- Holds the front bearings of a router spindle true to its aluminium body, which warms by about 45 K.
- Datum: the body's front face and axis; plus is toward the cutter.
- Body: bore Ø65 H6, four M4 threads at 68 × 32. Cooling air leaves at the corners, beyond 23.5 and 22 from the axis and outside radius 35.5.
- Bearings: Ø47, with spacer from −2 to +26, loaded from behind.
- A retainer with a Ø46.95 pilot clamps them from behind; it has four M3 threads on a Ø54 circle.
- A nut on the shaft turns in front: Ø42 up to +31, then Ø47.
- Loads: 420 N radially, 300 N axially both ways.
- Chips and dust outside; the seat must come off for service.
- 5,000 a year.

An aluminium seat would open 0.024 mm more than its bearings at 45 K, so this is steel C45, turned, milled at the ears and nickel-plated. Bearing bore, spigot and flange face are ground in one holding, which keeps the shaft square to the body.

- The Ø47.005 bore ends at a 4 mm lip at +26. A relief there lets the grinding wheel run out.
- The lip is bored Ø42.6, 0.3 mm clear of the turning nut, which keeps chips out.
- The boss is Ø62, so four long M3 screws can pass from its face to the retainer with at least 1.5 mm of wall beside the bearings.
- The 10 mm flange has ears 79 × 42, which carry the M4 screws and end 1 mm short of the air outlets.

Two M5 threads in the ears jack the seat off the body.

CAD program (build123d, mm):

```python
"""Front seat."""

from math import cos, radians, sin
from build123d import *

BORE = 65
CLEARANCE = {3: 3.4, 4: 4.5}
FRONT_BEARING = (25, 47, 12)
FRONT_BORE = FRONT_BEARING[1] + 0.005
LEAD_IN = (0.4, 1)
FLANGE_D, FLANGE_T, EAR_W, EAR_H, EAR_R, EAR_BLEND = 68, 10, 79, 42, 3, 5
BOSS_D, BOSS_TOP, LIP_D, LIP_T = 62, 30, 42.6, 4
EAR_SCREWS, EAR_CBORE, JACK_M, JACK_SPAN = (68, 32), (8, 5), 5, 70
RETAINER_PCD, RETAINER_CBORE = 54, (6, 3.3)
SPIGOT_D, SPIGOT_L, WHEEL_RELIEF = BORE - 0.01, 4, (47.5, 1.6)
FRONT_FLOOR = BOSS_TOP - LIP_T
UP = (Align.CENTER, Align.CENTER, Align.MIN)
DOWN = (Align.CENTER, Align.CENTER, Align.MAX)


def corners(w, h):
    return [(-w / 2, -h / 2), (w / 2, -h / 2), (w / 2, h / 2), (-w / 2, h / 2)]


def on_circle(d, count, start=0):
    return [(d / 2 * cos(radians(start + 360 * i / count)), d / 2 * sin(radians(start + 360 * i / count))) for i in range(count)]


RETAINER_SCREWS = on_circle(RETAINER_PCD, 4, 45)


def front_flange():
    with BuildSketch() as flange:
        Circle(FLANGE_D / 2)
        Rectangle(EAR_W, EAR_H)
        fillet([v for v in flange.vertices() if abs(v.X) < FLANGE_D / 2], EAR_BLEND)
        fillet([v for v in flange.vertices() if abs(v.X) > EAR_W / 2 - 0.1], EAR_R)
    return flange.sketch


with BuildPart() as seat:
    Cylinder(BOSS_D / 2, BOSS_TOP, align=UP)
    Cylinder(SPIGOT_D / 2, SPIGOT_L, align=DOWN)
    chamfer([seat.edges().filter_by(GeomType.CIRCLE).sort_by(Axis.Z)[i] for i in (0, -1)], 0.5)
    extrude(front_flange(), FLANGE_T)
    with Locations(Pos(Z=-SPIGOT_L) * Rot(X=180)):
        CounterBoreHole(LIP_D / 2, FRONT_BORE / 2, SPIGOT_L + FRONT_FLOOR)
        Cone(FRONT_BORE / 2, FRONT_BORE / 2 + LEAD_IN[0], LEAD_IN[1], align=DOWN, mode=Mode.SUBTRACT)
    with Locations((0, 0, FRONT_FLOOR)):
        Cylinder(WHEEL_RELIEF[0] / 2, WHEEL_RELIEF[1], align=DOWN, mode=Mode.SUBTRACT)
    with Locations((0, 0, BOSS_TOP)), Locations(*RETAINER_SCREWS):
        CounterBoreHole(CLEARANCE[3] / 2, RETAINER_CBORE[0] / 2, RETAINER_CBORE[1])
    with Locations(Plane.XY.offset(FLANGE_T)):
        with Locations(*corners(*EAR_SCREWS)):
            CounterBoreHole(CLEARANCE[4] / 2, EAR_CBORE[0] / 2, EAR_CBORE[1])
        with GridLocations(JACK_SPAN, 0, 2, 1):  # threads for jacking the seat out
            Hole(JACK_M / 2)

result = seat.part
```
